- Turned by a handle, this screw closes the moving jaw of a bench vise.
- Datum: the shoulder that pushes on a thrust washer, 17 x 24 x 1.5 mm.
- Behind it: washer and jaw wall, 15.5 mm together, with a 17 mm bore.
- A spring pushes a plain washer with a 17 mm hole rearwards with about 92 N. The washer's rear face is at 42 mm, and a split pin, 2.9 mm thick, holds it there.
- Nut: Tr16 x 4, right hand, 32 mm long. Its front face is 81.5 mm behind the shoulder when closed, 181.5 mm when open.
- Handle: 12 mm bar with 20 mm balls. The jaw's front stands up to 3 mm ahead of the shoulder.
- Torque 45.7 N m; pull 13.9 kN.
- Greased, among filings; 4,000 a year.

The nut's far travel sets the length. At 212 mm, 30.5 mm of screw is still in the nut when the jaw is fully open. The thread is 134 mm long and ends in a relief 11 mm across and 6 mm wide, so that the threading tool can run out.

That relief is the weakest section: 13.9 kN / 95 mm² = 146 MPa of tension, and about 217 MPa with the thread's torsion added. C45 carries it without heat treatment.

The head is 24 mm across, to match the thrust washer. Upsetting it saves turning the whole shank down from 24 mm bar; the screw is then turned, threaded, cross-drilled and nickel plated. The head is 35 mm long, with a 12.5 mm handle hole 21.5 mm from the shoulder, so the balls pass the jaw's front with 8.5 mm to spare. A 3.2 mm hole at 43.5 mm takes the split pin.

The model, in CadQuery:

```python
"""Lead screw. The origin is the middle of the head's shoulder; the shank points to -z."""

from math import radians, tan
import cadquery as cq

THRUST_X = 120
CHANNEL_END = 106
HEAD_D, HEAD_L, HEAD_CHAMFER, HANDLE_AT, HANDLE_HOLE = 24, 35, 1.5, 21.5, 12.5
SHIM_T = 1.5
SHOULDER = THRUST_X + SHIM_T
SCREW_D, PITCH, FLANK_ANGLE = 16, 4, 30  # ISO 2904 Tr16 x 4, right hand
SCREW_ROOT = 11.5
GROOVE_TIP = 1.45
SCREW_L, THREAD_L, RELIEF_D, RELIEF_W = 212, 134, 11, 6
NUT_X = 40
SPRING_L = 24
WASHER_T = 2.5
PIN_HOLE = 3.2
PIN_D = 2.9
WASHER_X = CHANNEL_END - SPRING_L - WASHER_T
PIN_X = WASHER_X - PIN_D / 2
HANDLE_TILT = 65


def thread_grooves(root_d, open_d, start, turns):
    """The turns of a trapezoidal groove about z, from its root out to open_d."""
    wide = GROOVE_TIP + abs(open_d - root_d) * tan(radians(FLANK_ANGLE / 2))
    path = cq.Wire.makeHelix(PITCH, PITCH, root_d / 2)
    turn = (
        cq.Workplane("XZ")
        .polyline([(root_d / 2, -GROOVE_TIP / 2), (open_d / 2, -wide / 2), (open_d / 2, wide / 2), (root_d / 2, GROOVE_TIP / 2)])
        .close()
        .sweep(path, isFrenet=True)
    )
    return turn.newObject([turn.val().moved(cq.Location((0, 0, start + k * PITCH))) for k in range(turns)])


r, neck, head, end = SCREW_D / 2, RELIEF_D / 2, HEAD_D / 2, THREAD_L - SCREW_L
start = -SCREW_L - 1.5 * PITCH + (NUT_X - SHOULDER + SCREW_L - PITCH * HANDLE_TILT / 360) % PITCH  # in step with the nut

screw = (
    cq.Workplane("XZ")
    .polyline([(0, -SCREW_L), (neck, -SCREW_L), (r, r - neck - SCREW_L), (r, end), (neck, end), (neck, end + RELIEF_W), (r, end + RELIEF_W), (r, 0),
               (head, 0), (head, HEAD_L - HEAD_CHAMFER), (head - HEAD_CHAMFER, HEAD_L), (0, HEAD_L)])
    .close()
    .revolve(360, (0, 0, 0), (0, 1, 0))
)
handle_hole = cq.Workplane("YZ", origin=(0, 0, HANDLE_AT)).circle(HANDLE_HOLE / 2).extrude(HEAD_D, both=True)
pin_hole = cq.Workplane("XZ", origin=(0, 0, PIN_X - SHOULDER)).circle(PIN_HOLE / 2).extrude(SCREW_D, both=True)
grooves = thread_grooves(SCREW_ROOT, SCREW_D + 1, start, int((end + RELIEF_W - 1 - start) / PITCH))

result = screw.cut(handle_hole).cut(pin_hole).cut(grooves)
```
